- Eight a year, for the equipment boxes of a field cart.
- Carries a bundle of cables along the underside of a box: one of 10 mm and three of 5 mm.
- The bundle's middle must run 28 mm below the floor's underside.
- The floor is 6 mm plywood, with a slot of 10 x 6.15 mm right above the bundle, its long side across the cables.
- A beam's side is 38 mm away on one side of the bundle's middle; the box's outer edge is 17 mm away on the other.
- Only the cables' weight and their shaking load it. Spray from the tyre reaches it.

The bundle is light, so an eye cut from the same 6 mm plywood as the floor will do. It's laser-cut and glued in from below, which needs no screws. The varnish comes after the glue, on floor and hanger alike, since glue needs bare wood.

Side by side, the 10 mm cable and a stack of three thin ones fit in a round hole of 20 mm. A 6 mm rim round it makes the eye 32 mm wide, which stays 1 mm inside the box's edge.

The body keeps that 32 mm width right up to the floor, so it meets the underside with two broad shoulders. They set the height at 28 mm and steady it against swinging. Between them a tab 9.85 mm wide goes up through the slot and ends flush with the floor's top.

The hole is closed, so the cables are threaded through before their plugs go on.

CAD program (FreeCAD, mm):

```python
"""Cable hanger. Glued into the floor from below, it carries the cables along under the box.

The origin is the bundle's middle; +y points up, and the floor's underside is at y = 28.
"""

import FreeCAD as App
import Part
from FreeCAD import Vector

BEAM_H = 40
BEAM_TOP = 716
BEAM_MID = BEAM_TOP - BEAM_H / 2
PLATE = 8
DECK = BEAM_TOP + PLATE  # rails and boxes stand on this level
PLY = 6
TAB_PLAY = 0.15
EYE_HOLE = 20
EYE_RIM = 6
EYE_TAB = 10

r, floor, tab = EYE_HOLE / 2 + EYE_RIM, DECK - BEAM_MID, (EYE_TAB - TAB_PLAY) / 2
corners = [(r, 0), (r, floor), (tab, floor), (tab, floor + PLY), (-tab, floor + PLY), (-tab, floor), (-r, floor), (-r, 0)]
sides = Part.makePolygon([Vector(x, y, 0) for x, y in corners])
rim = Part.Arc(Vector(-r, 0, 0), Vector(0, -r, 0), Vector(r, 0, 0)).toShape()
piece = Part.Face(Part.Wire(sides.Edges + [rim])).extrude(Vector(0, 0, PLY))

result = piece.cut(Part.makeCylinder(EYE_HOLE / 2, PLY))
Part.show(result)
```
